Design the hard back cover for the middle segment of a robot finger. It protects cords and joints from knocks and carries no grip load.

Datum: the hinge nearer the palm; z runs to the fingertip, the back is +y.
1. The metal frame is 15.8 mm wide, and its back lies at y = 5.5.
2. The frame has M1.6 threads in both sides at y = 3.2, z = 9.9.
3. Round hinge caps stand out to x = ±9.25: 12.8 mm across at z = 0, and 11.6 mm at z = 23.
4. A rubber pad, 18.2 mm wide, covers the front up to y = 1. The two should look like one skin.
5. Both hinges bend 90° toward the front.
6. The cover comes off for service.
7. Indoors; 1,200 a year.

At 1,200 a year a small mould is reasonable, and PC-ABS takes knocks and paint. The cover is a channel with open ends and a 1.05 mm wall.

It is 18.2 mm wide at the seam, to match the pad, with a 0.1 mm gap between them. That leaves 0.15 mm between its sides and the frame at the seam, and almost nothing at the frame's back, where the sides have leaned in and begin to round. The crown is at y = 8.3, so its inside clears the frame's back by 1.75 mm.

The back reaches nearly from hinge to hinge. This is possible because both joints bend forward, away from it. The sides are cut round the hinge caps with 0.25 mm of clearance. What remains between the notches is a flap on each side, and there a countersunk M1.6 screw goes through. The countersink takes about half of the wall and leaves 0.5 mm under it.

Sides lean 1.5° and ends 3°, so the part leaves a two-part mould without slides for its outline.

The part in CadQuery (millimetres):

```python
"""Middle shell."""

import math
import cadquery as cq

CAPS = {"pip": dict(d=12.8), "dip": dict(d=11.6)}
SHELL_SCREW = dict(head=3, clear=1.8)  # ISO 7046 M1.6
MIDDLE = dict(length=23, half=9.1, seam=1, shell=8.3, shell_r=3.2, screw=(3.2, 9.9))
SHELL_WALL = 1.05
SEAM_GAP = 0.1
DRAFT = 1.5
SHUT_DRAFT = 3  # of the skins' ends, notches and tabs, where the halves of their moulds shut on each other
FAR = 40


def tan(a):
    return math.tan(math.radians(a))


def arch(half, seam, crown, r, z0, z1):
    """A skin's section: drafted sides from past the seam up to a flat crown."""
    low = seam - 6
    at_low = half - (low - seam) * tan(DRAFT)
    at_crown = half - (crown - seam) * tan(DRAFT)
    return (
        cq.Workplane("XY", origin=(0, 0, z0))
        .polyline([(-at_low, low), (at_low, low), (at_crown, crown), (-at_crown, crown)])
        .close()
        .extrude(z1 - z0)
        .edges("|Z and >Y")
        .fillet(r)
    )


k = MIDDLE
end = k["length"]
start, stop = 0.4, end - 1.4
y, z = k["screw"]

# From the side: drafted ends, the rim at the seam, the tab round the screw and the notches for the caps
rim, top = k["seam"] + SEAM_GAP, k["shell"] + 1
lean = (top - rim) * tan(SHUT_DRAFT)
side = (
    cq.Workplane("YZ")
    .polyline([(rim, start - lean), (top, start), (top, stop), (rim, stop + lean)])
    .close()
    .extrude(FAR, both=True)
)
tab = cq.Workplane("YZ").center(y + SEAM_GAP, z).circle(2.3).extrude(FAR, both=True)
side = side.union(tab)
for joint, height in (("pip", 0), ("dip", end)):
    cap_room = (
        cq.Workplane("YZ")
        .center(0, height)
        .circle(CAPS[joint]["d"] / 2 + 0.25)
        .extrude(FAR + 5, both=True)
    )
    side = side.cut(cap_room)

outer = arch(k["half"], k["seam"], k["shell"], k["shell_r"], -5, end + 5)
hollow = arch(
    k["half"] - SHELL_WALL, k["seam"], k["shell"] - SHELL_WALL, k["shell_r"] - SHELL_WALL, -FAR, 2 * FAR
)
part = outer.intersect(side).cut(hollow)

for s in (-1, 1):
    face = cq.Plane(origin=(s * k["half"], y, z), xDir=(0, 1, 0), normal=(s, 0, 0))
    part = (
        part.copyWorkplane(cq.Workplane(face))
        .pushPoints([(0, 0)])
        .cskHole(SHELL_SCREW["clear"], SHELL_SCREW["head"], 90, depth=2)
    )

result = part
```
